A storage server's drive trays slide between a steel floor and roof, 76.2 mm apart and each 1 mm thick. We need the upright wall that ties them together at the left, in the middle and at the right: three a server, 7,500 a year. Measured back from the rack's front plane, floor and roof have openings of 1.2 x 10.2 mm at 56 and 107 mm, centred on the wall. The nearest tray runs 1.35 mm from the wall's face, and at the left and in the middle its sprung earthing fingers press there. A circuit board's support begins at 115.5 mm. The wall must also close the front slot on its other side, where the next part stands 4.3 mm or more from the wall's middle plane. That slot lies to the left in two of the places and to the right in the third. Trim may be bonded to the front, 0.8 mm behind the front plane.

One part should serve all three places, so I make it the same above and below its mid height. Turned over, it closes the slot on the other side. It is 1 mm galvanised steel, laser cut and folded once; the zinc surface gives the earthing fingers bare metal to touch.

Two tenons at the top and two at the bottom, 10 mm long and 1 mm high, enter the openings with 0.1 mm of play all round. They end flush with the far side of floor and roof, where they can be laser welded, and they set the wall's position without a jig.

The front edge is folded to a flange that reaches 4.1 mm from the middle plane, 0.2 mm short of the nearest neighbour. It closes the slot at the left and right, but leaves 3.4 mm open to the next tray in the middle. It also gives the trim a flat seat. The wall ends at 114 mm, 1.5 mm before the board's support.

The model, in FreeCAD:

```python
"""Cage wall. About its middle plane and mid height, so that it serves left, right and as the divider."""

import math

import FreeCAD as App
import Part
from FreeCAD import Vector

T, R = 1.0, 1.0  # chassis sheet and its inside bend radius
EAR_INNER = 220.1
BAY_PITCH, BANK_GAP = 17.55, 8
BAYS = [(i - 11.5) * BAY_PITCH + (BANK_GAP if i > 11 else -BANK_GAP) / 2 for i in range(24)]
CAGE_FLOOR = 5.2
CAGE_ROOF = 81.4
TENON_YS = (56, 107)
TENON = 10
STRIP_Y = 0.8
TRAY_W = 16.2
CAGE_WALL_X = BAYS[23] + BAY_PITCH - TRAY_W / 2  # stands where a 25th tray would begin
BASE_END = 113

h, reach = CAGE_ROOF - CAGE_FLOOR, EAR_INNER - CAGE_WALL_X - T / 2 - 0.2


def point(x, y):
    return Vector(x, y, -h / 2)


def bend(start, end, radius):
    d = radius * math.sqrt(0.5)
    middle = point(T / 2 + R - d, STRIP_Y + T + R - d)
    return Part.Arc(start, middle, end).toShape()


outer = [
    point(reach, STRIP_Y),
    point(T / 2 + R, STRIP_Y),
    point(-T / 2, STRIP_Y + T + R),
    point(-T / 2, BASE_END + 1),
]
inner = [
    point(T / 2, BASE_END + 1),
    point(T / 2, STRIP_Y + T + R),
    point(T / 2 + R, STRIP_Y + T),
    point(reach, STRIP_Y + T),
]
profile = Part.Wire([
    Part.makeLine(outer[0], outer[1]),
    bend(outer[1], outer[2], R + T),
    Part.makeLine(outer[2], outer[3]),
    Part.makeLine(outer[3], inner[0]),
    Part.makeLine(inner[0], inner[1]),
    bend(inner[1], inner[2], R),
    Part.makeLine(inner[2], inner[3]),
    Part.makeLine(inner[3], outer[0]),
])
wall = Part.Face(profile).extrude(Vector(0, 0, h))
tenons = [
    Part.makeBox(T, TENON, h + 2 * T, Vector(-T / 2, y - TENON / 2, -h / 2 - T))
    for y in TENON_YS
]

result = wall.multiFuse(tenons).removeSplitter()
Part.show(result)
```
